A toy robot has a translucent window in its chest. This part is the black frame between window and chest. Datum: the window's middle, on the floor of the chest recess; depths run forward.

- Chest recess: 57.8 x 25.2 mm at its floor, corner radius 7.6, opening forward by 0.7 degrees, with a 0.75 radius round the floor.
- Window: 53.6 x 21 mm, corner radius 5.5. Its rim must rest 1 mm above the recess floor.
- Four window tabs, 5 x 1.4 mm, go back into the chest at x ±16, z ±9.75. They hold the window down.
- Window face: radius 160 across and 95 upright, with its crest 9 mm forward and 12 mm below the middle. The frame follows it, slightly lower.
- Lamp and infrared receiver look out through the middle; keep it open.
- Indoor toy, 100,000 a year.

The frame needs no fastening of its own: the window's rim presses it into the recess. I mould it in black ABS, so the colour goes right through.

Outside it is 57.6 x 25 mm at the back, 0.1 mm clear of the recess on each side, and it narrows forward by 0.7 degrees. A 0.75 mm radius round the back clears the one in the recess.

Inside, a ledge 1 mm thick carries the window's rim. Through the ledge the opening is 50.6 x 18 mm, which leaves lamp and receiver free. In front of it the opening is 53.8 x 21.2 mm, so the window drops in with 0.1 mm all round. Four notches, 5.6 mm wide, cut the ledge where the tabs pass.

The front has the window's curve, 0.6 mm further back, so the window stands slightly proud of its frame. The gate sits on the hidden side and must be cut flush, because the side gap is only 0.1 mm.

The part in FreeCAD (millimetres):

```python
"""Bezel. The window's middle is at x = 0, z = 0, and the floor of the chest recess at y = -32; forward is -y, up is +z."""

import math
import FreeCAD as App
import Part
from FreeCAD import Vector

WALL = 1.5
PIN_DRAFT = 0.7
CORNER_R = 0.75
SIDES = (1, -1)  # the robot's left and right
TAB_W = 5
WINDOW_W = 53.6
WINDOW_H = 21
WINDOW_R = 5.5
BEZEL_W = 2
WINDOW_FLOOR_Y, BEZEL_LEDGE = -32, 1
BEZEL_Y = -40.4
PILLOW_Z = -12
PILLOW_R_UP = 95
PILLOW_R_ACROSS = 160
WINDOW_TABS = [(s * 16, t * (WINDOW_H - WALL) / 2) for s in SIDES for t in SIDES]


def tan(angle):
    return math.tan(math.radians(angle))


def window_outline(y, more):
    """The window's rounded outline at y, larger by more all round."""
    r = WINDOW_R + more
    cx, cz = WINDOW_W / 2 - WINDOW_R, WINDOW_H / 2 - WINDOW_R
    arcs = []
    for start, x, z in ((0, cx, cz), (90, -cx, cz), (180, -cx, -cz), (270, cx, -cz)):
        angles = [math.radians(start + a) for a in (0, 45, 90)]
        arcs.append(Part.Arc(*[Vector(x + r * math.cos(a), y, z + r * math.sin(a)) for a in angles]))
    edges = []
    for arc, following in zip(arcs, arcs[1:] + arcs[:1]):
        edges.append(arc.toShape())
        edges.append(Part.LineSegment(arc.EndPoint, following.StartPoint).toShape())
    return Part.Wire(edges)


def window_bar(y0, y1, more, draft=0.0):
    """A bar with the window's outline from y0 to y1; with draft it widens on its way."""
    outline = window_outline(y0, more)
    if draft:
        end = window_outline(y1, more + abs(y1 - y0) * tan(draft))
        return Part.makeLoft([outline, end], True, True)
    return Part.Face(outline).extrude(Vector(0, y1 - y0, 0))


def pillow_y(x, z, front):
    """The gently curved front of the chest window, about the window's middle."""
    r = PILLOW_R_ACROSS - PILLOW_R_UP + math.sqrt(PILLOW_R_UP ** 2 - (z - PILLOW_Z) ** 2)
    return front + PILLOW_R_ACROSS - math.sqrt(r * r - x * x)


def pillow(front):
    centre, axis = Vector(0, front + PILLOW_R_ACROSS, 0), Vector(0, 0, 1)
    low, middle, high = [Vector(0, pillow_y(0, z, front), z) for z in (-16, 0, 16)]
    arc = Part.Arc(low, middle, high).toShape()
    sides = Part.makePolygon([high, Vector(0, -10, 16), Vector(0, -10, -16), low])
    profile = Part.Face(Part.Wire([arc] + sides.Edges))
    return profile.revolve(centre, axis, 30).rotated(centre, axis, -15)


piece = window_bar(WINDOW_FLOOR_Y, -45, BEZEL_W, -PIN_DRAFT)
back_edges = [e for e in piece.Edges if e.CenterOfMass.y > WINDOW_FLOOR_Y - 0.01]
piece = piece.makeFillet(CORNER_R, back_edges)
piece = piece.common(pillow(BEZEL_Y))
piece = piece.cut(window_bar(WINDOW_FLOOR_Y - BEZEL_LEDGE, -45, 0.1, PIN_DRAFT))
piece = piece.cut(window_bar(WINDOW_FLOOR_Y + 1, -45, -WALL))

w, h = TAB_W + 0.6, WALL + 1.1
for x, z in WINDOW_TABS:
    corner = Vector(x - w / 2, WINDOW_FLOOR_Y - 2, z - math.copysign(0.5, z) - h / 2)
    piece = piece.cut(Part.makeBox(w, 3, h, corner))

result = piece.removeSplitter()
Part.show(result)
```
